This is the moving half of a folding arm joint on a six-rotor drone. Measure x outward along the arm from the hinge pin.

- **Arm:** a carbon tube, 45 mm outside, 41 inside. The rotor is at x = 845 and pulls up to 328 N.
- **Pin:** 8 mm, 43 mm beside the tube's axis, in two flanged bushes, 10 mm outside and 11 long, with 1 mm flanges. They run in a slot 24.4 mm wide between two ears of the fixed half. Its round wall below the ears, 63 mm across, is slotted to the same width only from x = -6 to 40.
- **Fixed half:** ends in a flat ring at x = 40, with a 48 mm bore.
- **Lock nut:** M62 x 3, with a thread core of 58.7 mm. Its shoulder, at x = 48, pulls this part against the ring. Behind it a 52.7 mm bore runs to x = 60. Opened, the nut slides 21 mm outward and must stop there.

Cables and a plug 29.5 mm across pass through the middle. Outdoors, folded daily. 360 a year.

The nut has to press a flange against the fixed ring, so the flange carries flight loads and the hinge eye only guides the fold. I start from a 6061-T6 extrusion, a ring with one rib, turn the round features and mill the rib into a strap back to the pin.

The flange is 58.4 mm across, to pass the nut's thread, and 8 mm thick. Behind it a 52.6 mm neck guides the nut. Full thrust gives 328 N x 797 mm = 261 N m there, or 41 MPa without help from the tube.

The tube is bonded 61 mm deep in a 45.3 mm bore, which leaves 0.15 mm a side for adhesive. A 2 mm lip stops it and keeps a 41 mm cable way.

At x = 83 two reamed holes take 4 mm dowels. They pin the tube, and standing proud they stop the open nut at x = 81.

The eye is 22 mm wide, so with both bush flanges it has 0.4 mm of play in the slot.

The part in CadQuery (millimetres):

```python
"""Hinge socket."""

import cadquery as cq

TUBE_D = 45
TUBE_BORE = 41
PIN_Y = 43
BUSH_D = 10
LUG_R = 9
KNUCKLE = 11
PROFILE_R = 31.5
KNUCKLE_END = 18
BUTT_X, FLANGE_END, FLANGE_R = 40, 48, 29.2
SOCKET_NECK, SOCKET_TAPER, SOCKET_END = 26.3, (92, 24), 103  # radius; where the taper starts, and its radius at the end
TUBE_SEAT = 42
TUBE_DOWEL = 83
DOWEL_SEAT = {3: 2.98, 4: 3.98, 6: 5.98}  # reamed for a press fit on ISO 2338 m6 pins
FAR = 70
NECK_FILLET = 0.5

SOCKET_R = TUBE_D / 2 + 0.15
LUG_TOP, STRAP_IN, STRAP_FILLET = PIN_Y + LUG_R, TUBE_BORE / 2, 6.5
# corners (x, y) or (x, y, radius)
SOCKET_PLAN = [(SOCKET_END, -FAR), (SOCKET_END, 32), (KNUCKLE_END + 2, 32), (11, LUG_TOP, 2), (-LUG_R, LUG_TOP, LUG_R), (-LUG_R, PIN_Y - 5, 6), (1, 33, 6.5),
               (6, STRAP_IN, 8), (BUTT_X, STRAP_IN, STRAP_FILLET), (BUTT_X, -FAR)]


def lug_section(length):
    """An extruded ring with a rib on its +y side."""
    start = cq.Workplane("YZ", origin=(-LUG_R, 0, 0))
    rib = start.center((10 + LUG_TOP) / 2, 0).rect(LUG_TOP - 10, 2 * KNUCKLE).extrude(length)
    bore = start.circle(TUBE_BORE / 2).extrude(length)
    return start.circle(PROFILE_R).extrude(length).union(rib).cut(bore)


def socket_plan():
    """The outline seen along z, as a block with rounded corners."""
    plan = (
        cq.Workplane("XY", origin=(0, 0, -FAR))
        .polyline([corner[:2] for corner in SOCKET_PLAN])
        .close()
        .extrude(2 * FAR)
    )
    for x, y, radius in [corner for corner in SOCKET_PLAN if len(corner) > 2]:
        plan = plan.edges(cq.selectors.NearestToPointSelector((x, y, 0))).fillet(radius)
    return plan


def make_hinge_socket():
    """A flanged socket for the tube, on a strap that reaches back to the pin."""
    # all that lies outside the turned flange, neck and taper
    outside = (
        cq.Workplane("XZ")
        .moveTo(KNUCKLE_END, FLANGE_R)
        .lineTo(FLANGE_END, FLANGE_R)
        .lineTo(FLANGE_END, SOCKET_NECK + NECK_FILLET)
        .tangentArcPoint((FLANGE_END + NECK_FILLET, SOCKET_NECK), relative=False)
        .lineTo(SOCKET_TAPER[0], SOCKET_NECK)
        .lineTo(SOCKET_END, SOCKET_TAPER[1])
        .lineTo(SOCKET_END, FAR)
        .lineTo(KNUCKLE_END, FAR)
        .close()
        .revolve(360, (0, 0), (1, 0))
    )
    tube_seat = (
        cq.Workplane("XZ")
        .polyline([(SOCKET_END, 0), (SOCKET_END, SOCKET_R + 0.6), (SOCKET_END - 0.6, SOCKET_R), (TUBE_SEAT, SOCKET_R), (TUBE_SEAT, 0)])
        .close()
        .revolve(360, (0, 0), (1, 0))
    )
    beside_knuckle = (
        cq.Workplane("XY")
        .box(FAR + BUTT_X, FAR, FAR - KNUCKLE, centered=False)
        .translate((-FAR, 0, KNUCKLE))
    )
    bush = cq.Workplane("XY").center(0, PIN_Y).circle(BUSH_D / 2).extrude(KNUCKLE, both=True)
    dowel = cq.Workplane("XZ").center(TUBE_DOWEL, 0).circle(DOWEL_SEAT[4] / 2).extrude(30, both=True)

    return (
        lug_section(SOCKET_END + LUG_R)
        .cut(outside)
        .cut(tube_seat)
        .intersect(socket_plan())
        .cut(beside_knuckle)
        .cut(beside_knuckle.mirror("XY"))
        .cut(bush)
        .cut(dowel)
    )


result = make_hinge_socket()
```
